This seal goes under the foot of a connector riser on top of a servo motor, against a flat aluminium housing. Take the connector's centre as datum.

The foot is 50.4 mm wide, with 2.5 mm corners, and runs from 25.2 mm in front to 35.5 mm behind. Four M3 screws on a 34.9 mm square pull it down. Four bare 3 mm studs, at 22.7 mm each way, hold the gap at 0.8 mm and make the earth contact, so nothing may lie under them.

Motor leads drop through a slot 26 mm wide that runs from 10 to 27 mm behind centre. The riser's rear wall crosses above it, from 20.9 to 24.5 mm, and its edge must not chafe them. An earth terminal sits 8 mm left and 9 mm forward. IP67, oil mist. 4,000 a year.

Four M3 screws must bring the studs down on metal, so the rubber can't cover the whole foot. I use a land only 3 mm wide round the edge, in soft NBR, which resists oil. Sheet 1 mm thick in a 0.8 mm gap is squeezed by 20 %.

Notches 6.4 mm across, open to the outside, clear the studs, and the land bends round them at the same 3 mm width. Each screw hole is 3.4 mm, within rubber of 5 mm radius, so water can't follow a screw inwards. The middle stays open for leads and earth terminal, apart from a 3.6 mm bridge under the riser's rear wall, which covers its edge.

The outline is flat and constant, so a steel-rule die cuts it from sheet. Inner corners are rounded by 1 mm.

CAD program (build123d, mm):

```python
"""Riser gasket. An even land all round the foot, and a bridge that keeps the leads off the edge of the rear wall"""

from build123d import *

CLEAR = {3: 3.4, 4: 4.5, 5: 5.5, 6: 6.6, 10: 11.0}
GASKET_T = 1.0
POWER_SHELL = (44.5, 34.9, 38.1, 20.6, 35.0, 3.6, 2.5)
SIGNAL_SHELL = (38.1, 29.4, 31.8, 19.1, 28.5, 1.6, 7.0)
RISER_BASE = 49.0
RISER_WALL = 3.6
RISER_CORNER = 2.5
FOOT_W = 50.4
FOOT_TAIL = 35.5
STUD_D, STUD_PITCH = 3.0, FOOT_W - 2 * RISER_CORNER
RISER_LAND = 3.0  # width of the gasket under the foot: so narrow, it lets the four screws seat the studs
UP = (Align.CENTER, Align.CENTER, Align.MIN)


def corners(width, length):
    return [(sx * width / 2, sy * length / 2) for sx, sy in ((1, 1), (-1, 1), (-1, -1), (1, -1))]


POWER_SCREWS, SIGNAL_SCREWS = (corners(shell[1], shell[1]) for shell in (POWER_SHELL, SIGNAL_SHELL))


def holes(places, d, z0, z1, plane=Plane.XY):
    with Locations(*[plane.location * Pos(x, y, min(z0, z1)) for x, y in places]):
        Cylinder(d / 2, abs(z1 - z0), align=UP, mode=Mode.SUBTRACT)


def riser_foot():
    with BuildSketch() as foot:
        with Locations((0, (FOOT_TAIL - FOOT_W / 2) / 2)):
            RectangleRounded(FOOT_W, FOOT_TAIL + FOOT_W / 2, RISER_CORNER)
    return foot.sketch


notches, notch_d = corners(STUD_PITCH + 2, STUD_PITCH + 2), 2 * STUD_D + 0.4
with BuildPart() as gasket:
    with BuildSketch(mode=Mode.PRIVATE) as windows:
        with Locations((0, (FOOT_TAIL - FOOT_W / 2) / 2)):
            Rectangle(FOOT_W - 2 * RISER_LAND, FOOT_TAIL + FOOT_W / 2 - 2 * RISER_LAND)
        with Locations((0, (RISER_BASE - RISER_WALL) / 2)):
            Rectangle(FOOT_W, RISER_WALL, mode=Mode.SUBTRACT)
        with Locations(*POWER_SCREWS):
            Circle(5, mode=Mode.SUBTRACT)
        with Locations(*notches):
            Circle(notch_d / 2 + RISER_LAND, mode=Mode.SUBTRACT)
        fillet(windows.vertices(), 1)
    extrude(riser_foot(), GASKET_T)
    extrude(windows.sketch, GASKET_T, mode=Mode.SUBTRACT)
    holes(POWER_SCREWS, CLEAR[3], 0, GASKET_T)
    holes(notches, notch_d, 0, GASKET_T)

result = gasket.part
```
